- Two of these carry a small service platform on the outside of a crane girder, 23 m up.
- Datum: the girder's upright side face, and the girder's top.
- Girder: the side is a 10 mm plate, 2.8 m high. Its 15 mm top plate stands out 20 mm over the side, with a weld under it.
- Platform: 8 mm plate, flush with the girder's top, from 20 to 950 mm out and 1,600 mm long. The brackets stand 1,100 mm apart.
- Load on one bracket: 3 kN at the platform's outer edge.
- Outdoors.
- Yearly number: 60.

The girder's side is only 10 mm thick, so the bracket should pull on it gently. The moment is 3 kN × 0.95 m = 2.9 kN·m. Spread over a joint 460 mm high it makes just 7 MPa in the 12 mm bracket, and a pull of about 9 kN near the top of the weld. A shallow bracket would pull harder on the thin plate.

The shape is a triangle cut from S355 plate: 500 mm deep at the girder and 80 mm at the outer end. It reaches 930 mm, so the platform stands 20 mm over its end and can be welded from below.

The top inner corner is cut off by 40 × 40 mm, which clears the edge of the girder's top plate and its weld. The upper edge lies 8 mm below the girder's top, so the platform comes out flush.

The part in CadQuery (millimetres):

```python
"""Platform bracket. X runs out from the girder's side face; Y runs up, from 8 mm below the girder's top."""

import cadquery as cq

SKIN = 12
LANDING = (1600, 930)

result = (
    cq.Workplane("XY")
    .polyline([(0, -500), (0, -40), (40, 0), (LANDING[1], 0), (LANDING[1], -80)])
    .close()
    .extrude(SKIN / 2, both=True)
)
```
